A robot's wrist swings in a fork. A reducer carries it on one side; this part is its pivot on the other, and the cables pass through it.

Datum: the wrist's flat aluminium side, on the swing axis; distances run outward.

- The wrist has a bore of 56 mm there, through a 10 mm wall.
- The fork's cheek begins at 3 mm with a hole of 89.
- Ball bearing 75 x 95 x 10, from 5.5 to 15.5 mm. Its outer ring floats endways in the fork.
- Bearing and reducer are already in line. The pivot must not force them out of it.
- Two plugs are pushed into sockets inside the wrist through this part: 45 mm clear.
- A cable clip needs an M5 thread on the outer end, 32 mm from the axis.
- Radial load up to 1 kN (26 kg at 4 g); ±115° at 240°/s.
- 1,000 a year.

The part is a short ring, 22 mm long overall, turned from C45. Its journal is ground to 75.02 mm for a light press in the bearing's inner ring, and an 80 mm flange gives that ring a shoulder at 5.5 mm. The flange turns inside the cheek's hole with 4.5 mm to spare.

Alignment decides the fit on the wrist. The pilot is 55.6 mm in a 56 mm bore, so it only finds the place roughly. The bearing centres the part, and the screws are drawn tight after that; friction under the flange then carries the load.

Six M4 screws on a 65 mm circle go through the ring into the wrist's wall. Their heads are sunk 4 mm, flush with the outer end. The M5 thread for the clip lies between two of them.

The 48 mm bore passes the plugs, and a 3 mm chamfer at its outer mouth spares the cables. The steel is blackened.

The part in build123d (millimetres):

```python
"""Trunnion."""

import math
from typing import NamedTuple
from build123d import *

SHOULDER_OUT, SHOULDER_UP = 170, 495
ARM_LENGTH = 730
ROLL_UP = 100  # J4 above J3
FOREARM_LENGTH = 845  # J3 to the wrist centre
FLOOR = Location()
SHOULDER = Pos(SHOULDER_OUT, 0, SHOULDER_UP)
ELBOW = SHOULDER * Pos(0, 0, ARM_LENGTH)
WRIST = ELBOW * Pos(FOREARM_LENGTH, 0, ROLL_UP)
STOCK = 3  # on cast faces that are machined
LEAD_IN = 0.8  # chamfer at the mouth of a seat
FLOAT = 0.5  # axial room of the bearing that does not locate
GAP_HALF = 55
BODY_HALF = 52


def polar(radius, angle, x=0, y=0):
    return x + radius * math.cos(math.radians(angle)), y + radius * math.sin(math.radians(angle))


def ring(circle, count, start=0):
    """Points spread evenly on a circle of that diameter."""
    return tuple(polar(circle / 2, start + 360 * k / count) for k in range(count))


CENTRE = ((0, 0),)


def facing(way, x=0, y=0, z=0):
    """The plane through a point whose normal points that way, as "-Y"."""
    normal = [float(way[0] + "1") * (way[1] == axis) for axis in "XYZ"]
    return Plane((x, y, z), (0, 1, 0) if way[1] == "X" else (1, 0, 0), normal)


def at(way, x=0, y=0, z=0):
    return facing(way, x, y, z).location


FLIP = Rot(180, 0, 0)
METRIC = {3: (0.5, 5.5, 2.5, 3.4, 6.5), 4: (0.7, 7, 3, 4.5, 8), 5: (0.8, 8.5, 4, 5.5, 9.5), 6: (1, 10, 5, 6.6, 11), 8: (1.25, 13, 6, 9, 14), 10: (1.5, 16, 8, 11, 18), 12: (1.75, 18, 10, 13.5, 20),
          14: (2, 21, 12, 15.5, 23)}
POINT = 0.5 / math.tan(math.radians(70))  # length of a 140 degree drill point, in diameters


class Holes(NamedTuple):
    """Like holes in a face. Its place is in the product's frame, with z out of the metal."""
    place: Location
    points: tuple
    kind: str  # drill, flat (a counterbore or spot face), tap or ream
    d: float
    depth: float
    above: float = 0  # metal that may stand over the face
    fine: float = 0  # pitch, if not coarse
    tip: float = POINT

    @property
    def pitch(self):
        return self.fine or METRIC[self.d][0]

    @property
    def pilot(self):
        """Diameter and depth of the drilled hole."""
        if self.kind == "tap":
            return round(self.d - self.pitch + 0.01, 1), self.depth + 2 * self.pitch
        return (round(self.d - (0.2 if self.d > 6 else 0.1), 1), self.depth + 1.5) if self.kind == "ream" else (self.d, self.depth)

    def cut(self, piece=FLOOR):
        d, depth = self.pilot
        wall = [(self.d / 2, self.above), (self.d / 2, -self.depth)] + [(d / 2, -self.depth), (d / 2, -depth)] * (d < self.d)
        hole = turned([(0, self.above), *wall, (0, -depth - d * self.tip * (self.kind != "flat"))])
        return [piece.inverse() * self.place * Pos(*p) * hole for p in self.points]

    def led_in(self):
        """A single counterbore as a seat with a lead-in."""
        return Seat(self.place * Pos(*self.points[0]), ((self.d, self.depth),))


class Seat(NamedTuple):
    """A stepped bore with a lead-in; steps are (diameter, depth)."""
    place: Location
    steps: tuple
    lead: float = LEAD_IN

    def cut(self, piece=FLOOR):
        mouth = self.steps[0][0] / 2
        wall, top = [(0, 0), (mouth + self.lead, 0)], self.lead
        for d, depth in self.steps:
            wall, top = wall + [(d / 2, -top), (d / 2, -depth)], depth
        return [piece.inverse() * self.place * turned([*wall, (0, -top)])]


class Bolts(NamedTuple):
    """A screwed joint. Its place is on the face that is tapped, with z toward the heads.

    Screws are of class 12.9 and go in with medium threadlocker; those through plastics have a nylon patch instead.
    The reducers' output faces are degreased and go together dry; sealant under the heads keeps the grease in.
    """
    place: Location
    points: tuple
    size: int
    length: int
    grip: float
    sunk: float = 0  # depth of the counterbore

    def tapped(self, through=0):
        pitch = METRIC[self.size][0]
        return Holes(self.place, self.points, "tap", self.size, max(through, self.length - self.grip) + 2 * pitch)

    def clear(self):
        return Holes(self.place * Pos(0, 0, self.grip), self.points, "drill", METRIC[self.size][3], self.grip + 0.5)

    def clear_from_behind(self):
        return Holes(self.place * FLIP, tuple((x, -y) for x, y in self.points), "drill", METRIC[self.size][3], self.grip + 0.5)

    def spot(self):
        return Holes(self.place * Pos(0, 0, self.grip + self.sunk), self.points, "flat", METRIC[self.size][4], self.sunk)

    def heads(self):
        return [self.place * Pos(*p, self.grip) for p in self.points]


def cuts(piece, *features):
    return [body for feature in features for body in feature.cut(piece)]


J3_MOTOR_FACE = -22
POCKET_FLOOR = 68  # of both cheeks
FORK_BEARING = (75, 95, 10)  # 6815-2RS
FORK_BEARING_SEAT = Seat(WRIST * at("+Y", 0, POCKET_FLOOR), ((FORK_BEARING[1], FORK_BEARING[2] + 2 * FLOAT), (89, POCKET_FLOOR - GAP_HALF + 1)))
TRUNNION, TRUNNION_PILOT, TRUNNION_BORE = WRIST * at("+Y", 0, BODY_HALF), 56, 48
TRUNNION_PLAY = 0.4  # on its pilot: the bearing centres it before its screws are drawn tight
TRUNNION_BOLTS = Bolts(TRUNNION, ring(65, 6), 4, 20, 12, POCKET_FLOOR - BODY_HALF - 12)
CLIP_LEGS = 1.6
CLIP_W = 12
CLIP_RIB_FACE = 56
CLIP_RIB_END = -4
CLIP_RIB_TOP = 126
CLIPS = {"inlet": ELBOW * at("-X", CLIP_RIB_FACE, CLIP_RIB_END - CLIP_W / 2, CLIP_RIB_TOP - CLIP_W / 2) * Rot(0, 0, 160),
         "wrist": ELBOW * at("+Y", 72, J3_MOTOR_FACE + STOCK, 67) * Rot(0, 0, -90),
         "J6": WRIST * at("+Y", -110, POCKET_FLOOR, 42) * Rot(0, 0, 90)}
CLIP_BOLTS = {name: Bolts(place, CENTRE, 5, 10, CLIP_LEGS) for name, place in CLIPS.items()}
CLIP_POST = (5.3, 9, 10)  # a spacer on the trunnion; its clip turns with the wrist and keeps the leads still at the plugs of J6
CLIP_BOLTS["trunnion"] = Bolts(FORK_BEARING_SEAT.place * Pos(*polar(32, 30)), CENTRE, 5, 20, CLIP_POST[2] + CLIP_LEGS)
CLIPS["trunnion"] = CLIP_BOLTS["trunnion"].place * Pos(0, 0, CLIP_POST[2]) * Rot(0, 0, -90)


def chamfered(corners):
    """The corners, with two points in place of each one whose third number is negative."""
    points = []
    for k, c in enumerate(corners):
        if len(c) > 2 and c[2] < 0:
            points += [tuple(c[i] - c[2] * (n[i] - c[i]) / math.dist(c[:2], n[:2]) for i in (0, 1)) for n in (corners[k - 1], corners[(k + 1) % len(corners)])]
        else:
            points.append(c)
    return points


def outline(corners):
    """A polygon; a third number rounds that corner, or chamfers it if it is negative."""
    corners = chamfered(corners)
    turn = sum(a[0] * b[1] - a[1] * b[0] for a, b in zip(corners, [*corners[1:], corners[0]]))
    with BuildSketch() as shape:
        Polygon(*[c[:2] for c in (corners if turn > 0 else corners[::-1])], align=None)
        for x, y, radius in [c for c in corners if len(c) > 2]:
            fillet(shape.vertices().sort_by_distance((x, y, 0))[0], radius)
    return shape.sketch


def turned(corners, plane=Plane.XY):
    """A body of revolution about the plane's normal, from corners (radius, height)."""
    with BuildPart() as body:
        revolve(Plane.XZ * outline(corners), Axis.Z)
    return plane * body.part


BEARING_PRESS = 0.02
TRUNNION_L = POCKET_FLOOR - BODY_HALF
TRUNNION_SHOULDER = TRUNNION_L - FLOAT - FORK_BEARING[2]
TRUNNION_SECTION = [((TRUNNION_PILOT - TRUNNION_PLAY) / 2, -6, -0.8), ((TRUNNION_PILOT - TRUNNION_PLAY) / 2, 0), (40, 0), (40, TRUNNION_SHOULDER), ((FORK_BEARING[0] + BEARING_PRESS) / 2, TRUNNION_SHOULDER),
                    ((FORK_BEARING[0] + BEARING_PRESS) / 2, TRUNNION_L, -0.5), (TRUNNION_BORE / 2, TRUNNION_L, -3), (TRUNNION_BORE / 2, -6, -1)]

with BuildPart() as trunnion:
    revolve(Plane.XZ * outline(TRUNNION_SECTION), Axis.Z)
    add(cuts(TRUNNION, TRUNNION_BOLTS.spot(), TRUNNION_BOLTS.clear(), CLIP_BOLTS["trunnion"].tapped()), mode=Mode.SUBTRACT)

result = trunnion.part
```
